A hand knob outside a vacuum housing turns a crank inside it. Design the shaft between them; quantity 60 a year.

Distances run outward from the crank's inner face.
- Crank: 8 mm bore, 0 to 8 mm, with an M4 set screw at 4 mm.
- Bronze bearing: 8 mm bore, 8.15 to 43.7 mm, with a lead-in at its outer end. Inside is vacuum, outside is air, and the bearing's bore is the only place to seal.
- Knob: 8 mm bore, from 43.85 mm, 12.5 mm deep, with an M4 set screw at 51.85 mm.

Both set screws press from the same side. The shaft makes a quarter turn with up to 1 N m. The crank's roller loads it sideways with 219 N at −4.8 mm. Bakes reach 100 °C, and the shaft is greased at assembly.

Side load governs. At the bearing's inner end the moment is 219 N × 12.95 mm = 2.8 N m, or about 57 MPa on a 7.97 mm shaft. That diameter also gives 0.03 mm of running clearance in all three bores.

I turn and grind it from 17-4PH, bought aged, which is stainless and strong enough without later hardening.

One O-ring, 5.5 × 1.5 mm, seals it. Its groove, 2 mm wide with a 5.65 mm root, sits at 36 mm, inside the bearing and away from the crank's side load. The squeeze is about 21%. At the root, 1 N m gives 28 MPa in torsion.

The length is 55.85 mm, which leaves 0.5 mm at the bottom of the knob's bore. Each end has a flat 8 mm long, 3 mm from the axis. Both face the same way, so crank and knob come out aligned. The ends taper to 7.2 mm, to lead the shaft into the bores and the ring onto the shaft. The bearing's lead-in then squeezes the ring into its bore.

CAD program (build123d, mm):

```python
"""Valve shaft."""

from build123d import *

RUN = 0.03
END_PLAY = 0.15
FLAT = 63
GUIDE_D = 8
ROOT_D = 5.65
ROOT_W = 2
ROD_D = GUIDE_D - RUN
FLAP_R = 24
ECCENTRIC_T = 1.3
CHEEK_T = 1
GLAND_T = 7
SHAFT_FLAT = 3
SHAFT_FLAT_L = 8
SHAFT_IN = 12
SHAFT_RING = 36
CRANK_X, KNOB_X = FLAP_R + CHEEK_T + ECCENTRIC_T, FLAT + GLAND_T + END_PLAY
SHAFT_L = KNOB_X + SHAFT_IN - CRANK_X
ROD_END_D = 7.2
ROD_LEAD = 1


def turned(*corners):
    with BuildPart() as piece:
        with BuildSketch(Plane.XZ):
            Polygon(*[(d / 2, z) for d, z in corners], align=None)
        revolve(axis=Axis.Z)
    return piece.part


def sleeve(bore, d, start, end):
    return turned((bore, start), (d, start), (d, end), (bore, end))


def ring_groove(z):
    add(sleeve(ROOT_D, GUIDE_D, z - ROOT_W / 2, z + ROOT_W / 2), mode=Mode.SUBTRACT)


def flat(offset, start, length):
    with Locations((offset, 0, start)):
        Box(GUIDE_D, GUIDE_D, length, align=(Align.MIN, Align.CENTER, Align.MIN), mode=Mode.SUBTRACT)


with BuildPart() as shaft:
    add(turned((0, 0), (ROD_END_D, 0), (ROD_D, ROD_LEAD), (ROD_D, SHAFT_L - ROD_LEAD), (ROD_END_D, SHAFT_L), (0, SHAFT_L)))
    ring_groove(SHAFT_RING)
    for start in 0, SHAFT_L - SHAFT_FLAT_L:
        flat(SHAFT_FLAT, start, SHAFT_FLAT_L)

result = shaft.part
```
